This is the floor of a vibrating bowl: it carries 3 kg of small springs and must keep them moving out to a track along the wall. Heights are from the top of the ring it rests on, 149 to 153 mm in radius, inside a wall of 153 mm radius; the drive's plate lies 12 mm lower. An M12 bolt clamps the centre between a 37 mm washer and a 40 mm spacer that is made to suit. The track, 22 mm wide and 2 mm thick, lies against the wall and slopes 10° down toward it; its lower end is at 309°, with the upper face at 3.3 mm at 142 mm radius, and it climbs clockwise, so that its underside there reaches 4.1 mm at 283°. The inner corner of its lower end is clipped 2 mm at 45°, and the ring has a dip 1 mm deep under that end. Springs must step down on to it, never up; 300 a year.

A floor that falls toward the edge sends the springs outward. I make it a cone of 10°, the same slope as the track, so the two faces meet parallel. It rises 19.8 mm to a flat centre of 40 mm radius, which gives washer and spacer a level seat round a 13 mm hole.

Spinning 2 mm stainless sheet over one simple form gives the cone without a press tool.

A notch from 283° to 309°, in to 130.9 mm radius, takes the track's foot. At 309° the floor's face is at 3.9 mm and the track's at 3.3 mm, so springs drop 0.6 mm. At 283° the track's underside has just risen over the floor and shuts the notch. Its inner corners have a 2.5 mm radius. Two 5.5 mm jig holes, 30 mm apart, end up under the washer.

The model, in CadQuery:

```python
"""Bowl floor. A shallow spun cone that lies on the skirt at z = 0"""

import math
import cadquery as cq

CLEAR = {3: 3.4, 4: 4.5, 8: 9, 12: 13}
WELD_GAP = 0.1
PLATE_R = 150
SHEET_T = 2
SKIRT_T = 3
BOWL_IN = PLATE_R + SKIRT_T
BOWL_R = BOWL_IN + SHEET_T
FLOOR_SLOPE, FLOOR_FLAT_R = 10, 40
FLOOR_EDGE_R = BOWL_IN - WELD_GAP - SHEET_T * math.sin(math.radians(FLOOR_SLOPE))
FLOOR_RISE = (FLOOR_EDGE_R - FLOOR_FLAT_R) * math.tan(math.radians(FLOOR_SLOPE))
LEDGE_W = 22
SPIRAL_SWEEP = 579
SPIRAL_R = 142
FLARE_FROM = 90
SPIRAL_FOOT = FLARE_FROM + SPIRAL_SWEEP - 360
FLOOR_NOTCH_R, FLOOR_NOTCH_TO, FLOOR_NOTCH_SPAN = BOWL_IN - LEDGE_W - WELD_GAP, SPIRAL_FOOT + math.degrees(WELD_GAP / SPIRAL_R), 26
FLOOR_NOTCH_CORNER, FLOOR_JIG_D, FLOOR_JIG_SPAN = 2.5, 5.5, 30


def sin(angle):
    return math.sin(math.radians(angle))


def cos(angle):
    return math.cos(math.radians(angle))


def tan(angle):
    return math.tan(math.radians(angle))


def polar(radius, angle):
    return (radius * cos(angle), radius * sin(angle))


def sector(plane, inner, outer, start, end):
    """Part of a ring, counter-clockwise from start to end."""
    middle = (start + end) / 2
    return (
        plane.moveTo(*polar(outer, start))
        .threePointArc(polar(outer, middle), polar(outer, end))
        .lineTo(*polar(inner, end))
        .threePointArc(polar(inner, middle), polar(inner, start))
        .close()
    )


floor = (
    cq.Workplane("XZ")
    .polyline([
        (CLEAR[12] / 2, FLOOR_RISE),
        (FLOOR_FLAT_R, FLOOR_RISE),
        (FLOOR_EDGE_R, 0),
        (BOWL_IN - WELD_GAP, SHEET_T * cos(FLOOR_SLOPE)),
        (FLOOR_FLAT_R + SHEET_T * tan(FLOOR_SLOPE / 2), FLOOR_RISE + SHEET_T),
        (CLEAR[12] / 2, FLOOR_RISE + SHEET_T),
    ])
    .close()
    .revolve(360, (0, 0, 0), (0, 1, 0))
)

# the spiral's foot butts on one end of this notch, a step below the floor's face, and its underside shuts the other
notch = (
    sector(cq.Workplane("XY", origin=(0, 0, -FLOOR_RISE)),
           FLOOR_NOTCH_R, BOWL_R, FLOOR_NOTCH_TO - FLOOR_NOTCH_SPAN, FLOOR_NOTCH_TO)
    .extrude(2 * FLOOR_RISE)
    .edges("|Z")
    .filter(lambda e: math.hypot(e.Center().x, e.Center().y) < BOWL_IN)
    .fillet(FLOOR_NOTCH_CORNER)
)
floor = floor.cut(notch)

# jig holes, which the centre washer covers
floor = (
    floor.faces(">Z")
    .workplane(origin=(0, 0, 0))
    .rarray(FLOOR_JIG_SPAN, 1, 2, 1)
    .hole(FLOOR_JIG_D)
)

result = floor
```
